On every sixtieth stroke a punch 3.96 × 1.16 mm cuts a small slit out of 0.5 mm silicon steel strip, so that a new stack of laminations can begin. We need the die under that punch. Four stand in each tool, at (±18, 0) and (0, ±18) from the station's centre, the slit pointing along x each time in the die's own axes.

The die sits in a hardened plate 25 mm thick, flush with its top, and goes in from below. Beneath is a hardened backing plate with a 6 mm scrap hole on the die's axis. Keep within 14 × 14 mm. Each cut loads it with 2 kN, and withdrawal of the punch tries to lift it. The top is reground by up to 1 mm in total. Forty a year.

A slit this narrow has to keep its edge, so I use tungsten carbide, wire-cut from a sintered blank and diamond-ground.

The opening is 4 × 1.2 mm, 0.02 mm clear of the punch on each side, with 0.2 mm corners left by the wire. The land is 3 mm deep, so 2 mm remains after all the regrinding. Below it the opening widens by 0.4 mm a side to 4.8 × 2 mm, which frees the scrap and still lies within the 6 mm hole. A wire can't cut this step behind the land, so it is sunk from below by spark erosion, 22 mm deep.

The block is 10 × 7 × 25 mm with 3 mm corners, made 0.01 under its window for a hand push fit. Around the scrap hole it keeps about 34 mm² of seat, so 2 kN gives about 59 MPa even without the heels. Two heels, 1.5 mm out and 5 high, bear up against the plate and stop the punch from pulling the die out. A shallow run-out above each heel lets the flank be ground right down.

The model, in OpenSCAD:

```openscad
// Separating die.

$fn = 96;

PITCH = 53;
DIMPLE_L = 4;
DIMPLE_W = 1.2;
DIE_T = 25;
NECK_W = 1.5;  // run-out over the heels
NECK_DEPTH = 0.25;
WIRE_R = 0.2;  // corner that the wire leaves
SPLIT_DIE = [10, 7];
SPLIT_DIE_R = 3;
DIE_PLAY = 0.01;
HEEL_W = 1.5;
HEEL_H = 5;
LAND = 3;  // straight cutting land, and the step behind it
RELIEF = 0.4;

eps = 0.01;

module box(length, width, r) {
    offset(r = r)
        square([length - 2 * r, width - 2 * r], center = true);
}

// The outline over both heels of a die, which are a third of its length.
module heels(length, width) {
    box(floor(length / 3), width + 2 * HEEL_W, WIRE_R);
}

// The run-outs over a die's heels, seen along x.
module heel_necks(width) {
    for (side = [-1, 1])
        translate([side * (width / 2 + HEEL_W), HEEL_H + NECK_W / 2])
            box(2 * (HEEL_W + NECK_DEPTH), NECK_W, WIRE_R);
}

module slit() {
    box(DIMPLE_L, DIMPLE_W, WIRE_R);
}

// A carbide block that pushes into its window from below, up to its heels.
module die_blank(length, width, r) {
    difference() {
        union() {
            linear_extrude(DIE_T)
                box(length - DIE_PLAY, width - DIE_PLAY, r - DIE_PLAY / 2);
            linear_extrude(HEEL_H)
                heels(length, width);
        }
        rotate([90, 0, 90])
            linear_extrude(2 * PITCH, center = true)
                heel_necks(width);
    }
}

difference() {
    die_blank(SPLIT_DIE[0], SPLIT_DIE[1], SPLIT_DIE_R);
    translate([0, 0, -eps])
        linear_extrude(DIE_T + 2 * eps)
            slit();
    translate([0, 0, -eps])
        linear_extrude(DIE_T - LAND + eps)
            offset(r = RELIEF)
                slit();
}
```
